- Front half of the box between a toy robot's trunk and legs; it should read as an armoured apron with two pockets.
- Datum: x = 0 and y = 0 on the vertical waist bolt, forward is -y; z from the floor. The rear half meets it at y = 0.
- Below: a hip block, an open tray that ends flat at z 163 in a rim, a disc 17 mm across round the bolt, and 1.2 mm webs along x = 0 and y = 0. It has 2.5 mm pegs at x ±21, y 0, standing 2.6 mm high. The legs' tops reach z 162.5.
- Above: the trunk, whose foot spans x ±29. Its underside is at z 188 at the seam and rises forward by 1°. Its spigot is 24 mm wide and reaches 9 mm forward and 2.5 mm down.
- The 7 mm waist bolt passes through. Its pull is up to 700 N, of which this half takes about 450 N.
- Screws of 2.6 x 8 mm arrive from the rear at x ±31, z 175, in tubes that can reach well forward.
- Drops from 850 mm. 100,000 a year.

The bolt squeezes this box between trunk and hip block, so the shell needs struts more than thick walls. It is moulded in ABS, 1.5 mm thick, and draws forward from the seam.

- Two upright ribs, 1.2 mm thick at x ±14, stand just outside the spigot's slot. They are about 35 mm deep, but bear only near the seam, because this half's top and bottom slope by 0.7° for draft and the trunk's underside by 1°. Below them the hip block has only its web along the seam, of which 0.6 mm lies under this half. Spread through the 1.5 mm floor, that loads about 2.1 mm of each rib: 450 N on 2 x 1.2 x 2.1 mm² is about 90 MPa, and ABS yields at about 40 MPa. The ribs could also buckle: a strip 10 mm wide and 22 mm high bears about 65 N with hinged ends and 260 N with rigid ones, against 225 N on each rib. So the ribs as drawn don't carry the pull.
- What must change: the trunk's spigot must go on down round the bolt as a tube, 12 mm outside and 7.4 mm inside, to 0.1 mm above this half's floor. There it stands over the hip block's disc and takes the pull: 700 N on 70 mm² is 10 MPa. The ribs are then squeezed by 0.2 mm at most, which is about 50 N each.
- The slot is 24.4 mm wide and keys the trunk against turning.
- The screw bosses begin 30 mm forward of the seam. They are short and stand on the front wall, and the rear half's tubes come to them.
- The apron is ridged at z 174, and its middle is set back by 2.5 mm between the two pockets. Flaps 0.9 mm high have sloping sides, so they leave the mould without slides.

CAD program (CadQuery, mm):

```python
"""Pelvis front."""

from math import radians, tan
import cadquery as cq

WALL = 1.5
RIB = 1.2
FINE = 0.7
GAP = 0.2
PILOT, BOSS_D = 2.05, 5.2
DOWEL = 2.4
BOLT_CLEAR = 7.4
RAISED = 0.6
PELVIS_Z = 163
WAIST_Z = 188
WAIST_KEY = (12, 9, 2.5)
HIP_KEY_X = 21
PELVIS_FACE, PELVIS_PAD = [(-39.5, WAIST_Z), (-48, 174), (-45, PELVIS_Z)], (30, 39.5, 31)
PELVIS_END, PELVIS_STEP = [(42.5, WAIST_Z), (45, 174), (44, PELVIS_Z)], (18.5, 26, 2.5)
PELVIS_SCREWS, PELVIS_MEET = [(-31, 175), (31, 175)], 30
SIDES = (-1, 1)


def outline(points, inset=0):
    """The corners (u, v) of a convex outline, drawn inset inside them."""
    corners, moved = [cq.Vector(*p) for p in points], []
    for k, here in enumerate(corners):
        come = (here - corners[k - 1]).normalized()
        go = (corners[(k + 1) % len(corners)] - here).normalized()
        tip = here + (go - come) * (inset / come.cross(go).Length)
        moved.append((tip.x, tip.y))
    return moved


def rect(u0, u1, v0, v1):
    return [(u0, v0), (u1, v0), (u1, v1), (u0, v1)]


def both_sides(half):
    """The outline whose half at u > 0 is given."""
    return [*half, *[(-u, v) for u, v in half[::-1]]]


def lean(height, draft=FINE):
    return abs(height) * tan(radians(draft))


def pad(points, depth, inset=0, draft=FINE, bevel=0):
    """Extrudes an (x, z) outline forward from y = 0 with draft (negative: it widens); the far edge may be bevelled."""
    levels = [(0, inset)]
    if bevel:
        knee = depth - bevel
        levels.append((knee, inset + lean(knee, draft)))
    levels.append((depth, inset + lean(depth, draft) + bevel))
    wires = [cq.Wire.makePolygon([(x, -h, z) for x, z in outline(points, i)], close=True) for h, i in levels]
    return cq.Workplane(obj=cq.Solid.makeLoft(wires, True))


def pelvis_body(inset):
    """The front half has a ridged apron whose middle is set back."""
    inner, outer, step = PELVIS_STEP
    ridge_y, ridge = PELVIS_FACE[1]
    top, low = ((y + 2 * (y - ridge_y) / abs(z - ridge), z + (2 if z > ridge else -2)) for y, z in PELVIS_FACE[::2])
    profile = outline([(8, top[1]), top, PELVIS_FACE[1], low, (8, low[1])], inset)
    stations = [(-47, 0), (-outer - inset / 4, 0), (-inner - inset / 4, step), (inner + inset / 4, step), (outer + inset / 4, 0), (47, 0)]
    wires = [cq.Wire.makePolygon([(x, y + back, z) for y, z in profile], close=True) for x, back in stations]
    apron = cq.Workplane(obj=cq.Solid.makeLoft(wires, True))
    return apron.intersect(pad(both_sides(PELVIS_END), 52, inset=inset))


wide, deep, _ = WAIST_KEY

hollow = pelvis_body(WALL)
for x in (-wide - 2, wide + 2):  # upright ribs between hip block and trunk
    hollow = hollow.cut(pad(rect(x - RIB / 2, x + RIB / 2, PELVIS_Z, WAIST_Z), 52, draft=-FINE))
for x, z in PELVIS_SCREWS:
    length = 52 - PELVIS_MEET
    boss = cq.Solid.makeCone(
        BOSS_D / 2, BOSS_D / 2 + lean(length), length, cq.Vector(x, -PELVIS_MEET, z), cq.Vector(0, -1, 0)
    )
    hollow = hollow.cut(cq.Workplane(obj=boss))

half = pelvis_body(0).cut(hollow)
half = half.cut(pad(rect(-wide - GAP, wide + GAP, WAIST_Z - 4, WAIST_Z + 1), deep + GAP))

floor = cq.Workplane("XY", origin=(0, 0, PELVIS_Z - 1))
half = half.cut(floor.circle(BOLT_CLEAR / 2).extrude(5))
for x in (-HIP_KEY_X, HIP_KEY_X):
    dowel = cq.Workplane("XY", origin=(x, 0, PELVIS_Z - 1)).circle((DOWEL + 0.3) / 2).extrude(5)
    half = half.cut(dowel)

(top_y, top), (ridge_y, ridge), _ = PELVIS_FACE
apron = cq.Plane(origin=(0, ridge_y, ridge), xDir=(1, 0, 0), normal=(0, ridge - top, top_y - ridge_y))
slope = lean(0.9, 35)
flap_base = cq.Sketch().rect(12.5, 12).vertices().fillet(1.2).reset()
flap_top = cq.Sketch().rect(12.5 - 2 * slope, 12 - 2 * slope).vertices().fillet(1.2 - slope).reset()
for way in SIDES:  # pocket flaps, and a raised strap on top
    flap = (
        cq.Workplane(apron)
        .center(way * 35.25, 7.5)
        .placeSketch(flap_base, flap_top.moved(cq.Location(cq.Vector(0, 0, 0.9))))
        .loft(ruled=True)
    )
    strap = pad(
        rect(way * PELVIS_PAD[0], way * PELVIS_PAD[1], WAIST_Z - WALL, WAIST_Z + RAISED), PELVIS_PAD[2], bevel=0.3
    )
    half = half.union(flap).union(strap)

r, end = PILOT / 2, 41.5
for x, z in PELVIS_SCREWS:
    pilot = (
        cq.Workplane("XY", origin=(x, 0, z))
        .polyline([
            (0, -PELVIS_MEET),
            (r + 0.3, -PELVIS_MEET),
            (r, -PELVIS_MEET - 0.3),
            (r - lean(end - PELVIS_MEET), -end),
            (0, -end),
        ])
        .close()
        .revolve(360, (0, 0, 0), (0, 1, 0))
    )
    half = half.cut(pilot)

result = half
```
